Fixed machine pins strike this lever to turn a clamp's cam 90° clockwise, seen from above, and back, with up to 0.6 N m, in daily spray, and 2,000 levers are needed a year. From the cam's axis and the base plate's top, the pins are 8 mm across, end 16.5 mm down and pass from right to left, the closing one 17.6 mm behind the axis and the opening one 14.3 mm ahead, each perhaps 1.5 mm nearer; the lever is formed round a steel hub, 11 mm across, knurled and grooved, the flat in its bore to the right when the clamp is open, from 15.5 to 21.3 mm down, held from below by an M4 hexagon screw on a 9 mm washer. Above it a fixed collar, 11.3 to 14.3 mm down, has a gap 3.2 mm wide on a 9.3 mm radius, its end centres at 111° and 272° anticlockwise from the right, which must stop the lever after 115°; it may sweep a radius of 30 mm.

Each pin needs its own prong, since one shuts the clamp and the other opens it. The prongs stand 135° apart on one straight flank, with round tips of 2.2 mm centred 25.5 mm out, so they sweep 27.7 mm.

PPS-GF40 is moulded round the hub, which gives prongs, stop and hub joint in one shot. It resists the cleaning agents; wear against the pins remains to be tested.

The lobe round the hub is 17 mm across. With the opening pin at its nearest, 14.3 − 1.5 − 4 − 8.5 leaves 0.3 mm, so the lobe can't grow.

A curved lug, 2.8 mm wide and 50° long between end centres, rises into the collar's gap and stops the lever after 115°. The body is 7 mm thick, 18 to 25 mm down, wholly beside the pins. A 13 mm well from below takes the screw and its socket wrench, and a pocket 4.5 mm deep in each prong keeps the walls even.

The model, in build123d:

```python
"""Switch lever, about the cam's axis, with z = 0 at the base plate's top.

It is drawn 41 degrees anticlockwise, seen from above, of where it stands on the cam with the clamp open;
the flat in the hub's bore then lies 41 degrees anticlockwise from +X, seen from the axis.
"""

from math import cos, radians, sin, tan
from build123d import *

BUSH_FLANGE_T = 1
HOUSING_END = -14.3
COLLAR_T = 3
STOP_R = 9.3
LUG_WIDTH, LUG_ARC, LUG_TOP, LUG_ROOT_R = 2.8, 50, HOUSING_END + COLLAR_T - 0.3, 0.5
SHAFT_FLOAT = 0.2
SHAFT_SHOULDER = HOUSING_END - BUSH_FLANGE_T - SHAFT_FLOAT
HUB_D, HUB_LENGTH, HUB_CHAMFER = 11, 5.8, 0.2
HUB_END = SHAFT_SHOULDER - HUB_LENGTH
HUB_GROOVE_D, HUB_GROOVE_WIDTH, HUB_GROOVE_Z = 10, 1.1, -20.1
POCKET_DRAFT = 1.5
LEVER_BOTTOM, LEVER_T = -25, 7
LEVER_DRAFT, LEVER_EDGE_R = 1, 0.5
PRONG_REACH, PRONG_TIP_R = 25.5, 2.2
PRONG_SPREAD = 135
LUG_ANGLE = 270  # midway between the prongs
PRONG_ANGLES = (LUG_ANGLE - PRONG_SPREAD / 2, LUG_ANGLE + PRONG_SPREAD / 2)
LOBE_D, LOBE_CORNER_R = 17, 4  # the opening pin passes the lobe also where it stands furthest in
WELL_D, WELL_FLOOR = 13, HUB_END + HUB_CHAMFER  # for the end screw and its socket wrench
LEVER_WALL, LEVER_POCKET_DEPTH, LEVER_POCKET_ARC, LEVER_POCKET_R = 2.4, 4.5, 64, 0.8


def polar(radius, angle, centre=(0, 0)):
    return (centre[0] + radius * cos(radians(angle)), centre[1] + radius * sin(radians(angle)))


def nearest(shapes, *points):
    return [shapes.sort_by_distance(point)[0] for point in points]


def rounded(corners):
    """A face through corners (x, y, radius)."""
    with BuildSketch() as sketch:
        with BuildLine():
            Polyline(*[corner[:2] for corner in corners], close=True)
        make_face()
        for x, y, radius in corners:
            if radius:
                fillet(nearest(sketch.vertices(), (x, y, 0)), radius)
    face = sketch.face()
    return face if face.normal_at().Z > 0 else -face


def drafted(face, height, angle, z=0.0):
    """A prism that stands on the face at z and narrows upward by the draft angle."""
    with BuildPart() as prism:
        extrude(Pos(0, 0, z) * face, amount=height, dir=(0, 0, 1))
        draft(prism.faces().sort_by(Axis.Z)[1:-1], Plane.XY.offset(z), angle)
    return prism.part


def arc_slot(start, end, width):
    """A slot with round ends on the stop's circle, between two angles."""
    with BuildSketch() as sketch:
        with BuildLine(mode=Mode.PRIVATE) as path:
            CenterArc((0, 0), STOP_R, start, end - start)
        SlotArc(path.wire(), width)
    face = sketch.face()
    return face if face.normal_at().Z > 0 else -face


def sharp_edges(part, least=20):
    """Edges whose two faces meet at more than the least angle."""
    faces = {}
    for face in part.faces():
        for edge in face.edges():
            faces.setdefault(edge, []).append(face)
    return ShapeList(edge for edge, pair in faces.items() if len(pair) == 2 and pair[0].normal_at(edge @ 0.5).get_angle(pair[1].normal_at(edge @ 0.5)) > least)


def pocket(outline, depth, floor_r, z=0.0):
    """The room of a pocket that opens downward at z."""
    with BuildPart() as room:
        add(drafted(rounded(outline), depth, POCKET_DRAFT, z))
        fillet(room.faces().sort_by(Axis.Z)[-1].edges(), floor_r)
    return room.part


def hub_blank():
    """The lever's hub without its hole."""
    with BuildPart() as hub:
        with BuildSketch(Plane.XY.offset(HUB_END)):
            Circle(HUB_D / 2)
        extrude(amount=HUB_LENGTH)
        chamfer(hub.edges().filter_by(GeomType.CIRCLE), HUB_CHAMFER)
        with BuildSketch(Plane.XY.offset(HUB_GROOVE_Z)):
            Circle(HUB_D)
            Circle(HUB_GROOVE_D / 2, mode=Mode.SUBTRACT)
        extrude(amount=HUB_GROOVE_WIDTH, mode=Mode.SUBTRACT)
    return hub.part


def lever_outline():
    """Two prongs on one straight flank, and a lobe round the hub."""
    first, second = PRONG_ANGLES
    wedge = 90 - PRONG_SPREAD / 2
    beyond = PRONG_TIP_R / sin(radians(wedge / 2))
    points = [polar(beyond, angle + turn * wedge / 2, polar(PRONG_REACH, angle)) for angle, turn in ((first, -1), (second, 1))]
    with BuildSketch() as sketch:
        add(rounded([(*points[0], PRONG_TIP_R), (*points[1], PRONG_TIP_R), (0, PRONG_TIP_R / sin(radians(PRONG_SPREAD / 2)), 0)]))
        Circle(LOBE_D / 2)
        fillet(nearest(sketch.vertices(), polar(LOBE_D / 2, first - 15), polar(LOBE_D / 2, second + 15)), LOBE_CORNER_R)
    return sketch.face()


first, second = PRONG_ANGLES
lever_top = LEVER_BOTTOM + LEVER_T
with BuildPart() as lever:
    add(drafted(lever_outline(), LEVER_T, LEVER_DRAFT, LEVER_BOTTOM))
    fillet(sharp_edges(lever.part), LEVER_EDGE_R)
    # Stop lug
    add(drafted(arc_slot(LUG_ANGLE - LUG_ARC / 2, LUG_ANGLE + LUG_ARC / 2, LUG_WIDTH), LUG_TOP - lever_top, LEVER_DRAFT, lever_top))
    fillet(sharp_edges(lever.part), LUG_ROOT_R)
    # Room for the hub, a well for the end screw, and a pocket in each prong
    add(hub_blank(), mode=Mode.SUBTRACT)
    with BuildSketch(Plane.XZ) as well:
        corner = (WELL_D / 2 - (WELL_FLOOR - LEVER_BOTTOM) * tan(radians(LEVER_DRAFT)), WELL_FLOOR)
        Polygon((0, LEVER_BOTTOM), (WELL_D / 2, LEVER_BOTTOM), corner, (0, WELL_FLOOR), align=None)
        fillet(nearest(well.vertices(), corner), LEVER_EDGE_R)
    revolve(axis=Axis.Z, mode=Mode.SUBTRACT)
    inner = WELL_D / 2 + LEVER_WALL
    flank = PRONG_REACH * cos(radians(PRONG_SPREAD / 2))
    for angle, turn in ((first, 1), (second, -1)):
        corners = [polar(inner, angle), polar(PRONG_REACH, angle), polar(flank / cos(radians(PRONG_SPREAD / 2 - LEVER_POCKET_ARC)), angle + turn * LEVER_POCKET_ARC)]
        add(pocket([(*corner, LEVER_POCKET_R) for corner in corners], LEVER_POCKET_DEPTH, LEVER_EDGE_R, LEVER_BOTTOM), mode=Mode.SUBTRACT)

result = lever.part
```
